In a wood-dust cyclone, chips fall from a steel cone into an outlet below it. The outlet must come off on site. This part makes the joint: two identical ones lie face to face, one on each side.

- Upper neighbour: the cone's end, 410 mm outside, 1.5 mm steel sheet, widening upward at 15° from upright.
- Lower neighbour: the outlet's collar, 410 mm outside, 1.2 mm steel sheet. Both share the joint's axis.
- The outlet, full of chips after a jam, hangs from the joint with up to 400 N.
- The inside is at up to 5 kPa suction. Air leaking in here would lift chips again.
- A spanner must reach every fastener from outside.
- Indoors, dry wood dust.
- 400 a year.

The joint needs a flat face that stays flat when thin sheet is welded to it, so this is a laser-cut ring of 4 mm mild steel, welded on and powder coated.

The bore is 404 mm, 3 mm a side inside the sheet's outer face. The whole edge of either sheet therefore stands on plate and can be welded, and only a ledge of 1.5 to 1.8 mm is left inside.

Eight 9 mm holes for M8 bolts lie on a 460 mm circle. That leaves 16 mm between an 18 mm bolt flange and the sheet, enough for a spanner. The load is 400 / 8 = 50 N a bolt, so sealing sets their number: they are 181 mm apart round the circle, with sealant between the faces. The rim of 510 mm leaves 20 mm of plate outside each hole.

One shape serves both sides.

The part in FreeCAD (millimetres):

```python
"""Throat flange."""

import math

import FreeCAD as App
import Part
from FreeCAD import Vector

PLATE_T = 4
M8_HOLE = 9
THROAT_D = 410
SMALL_FLANGE_D, SMALL_CIRCLE, SMALL_BOLTS = 510, 460, 8

d = SMALL_FLANGE_D
thickness = PLATE_T
bore = THROAT_D - 6
hole = M8_HOLE

cutters = [Part.makeCylinder(bore / 2, thickness + 2, Vector(0, 0, -1))]
for i in range(SMALL_BOLTS):
    angle = 2 * math.pi * i / SMALL_BOLTS
    x = SMALL_CIRCLE / 2 * math.cos(angle)
    y = SMALL_CIRCLE / 2 * math.sin(angle)
    cutters.append(Part.makeCylinder(hole / 2, thickness + 2, Vector(x, y, -1)))

result = Part.makeCylinder(d / 2, thickness).cut(cutters)
Part.show(result)
```
